Four M5 screws close a busbar joint, and their clamping force must not pass through the plastic lining between two steel straps. This part carries it, along with earth fault current.

- Strap faces: 12.8 mm apart, each with a 5.8 mm hole on the screw's axis.
- The M5 screw passes through with a rubber ring on it, 5.8 mm across, and must slide through.
- A steel wall runs parallel to the axis, 3.7 mm from it.
- Clamping force: 2,500 N, at 2.5 N m on the screw.
- Metal contact at both ends; damp indoor air.
- 20,000 a year.

With a wall 3.7 mm from the axis and a 5.8 mm ring to pass, only a thin tube fits. It is 7.2 mm outside, 5.8 mm inside and 12.8 mm long, which leaves 0.1 mm to the wall.

The tube's section is 14.3 mm², so 2,500 N gives 175 MPa. Each end of the bore has a 0.2 mm chamfer to lead the screw in. There the end face is down to 10.5 mm² and sees about 240 MPa. That rules out plastic and soft aluminium; steel C10C, hardened by the cold work of forming, should carry it, which a clamping test must confirm.

At 20,000 a year the tube is headed, hollowed from both ends and pierced, with little waste. Zinc plating protects it and keeps the end faces conductive, where paint would break the earth path.

The model, in build123d:

```python
"""Bolt spacer. Takes a joint screw's load and the earth current from strap to strap, past the mouldings."""

from build123d import *

THICK = 20
DEPTH = 27.5
FRONT = -THICK / 2
STEP_Y = 3.2
BACK_STRAP_T = 1.5
BACK_Y = FRONT + DEPTH - BACK_STRAP_T   # inner face of the back strap
BOLT_CLEAR = 5.8
SPACER_D, SPACER_Y, SPACER_LEAD = 7.2, (STEP_Y, BACK_Y), 0.2    # sleeve round each joint screw, from strap to strap
UP = (Align.CENTER, Align.CENTER, Align.MIN)


def size(span):
    return abs(span[1] - span[0])


with BuildPart() as spacer:
    Cylinder(SPACER_D / 2, size(SPACER_Y), align=UP)
    Hole(BOLT_CLEAR / 2)
    chamfer(spacer.edges().filter_by(GeomType.CIRCLE).group_by(SortBy.RADIUS)[0], SPACER_LEAD)

result = spacer.part
```
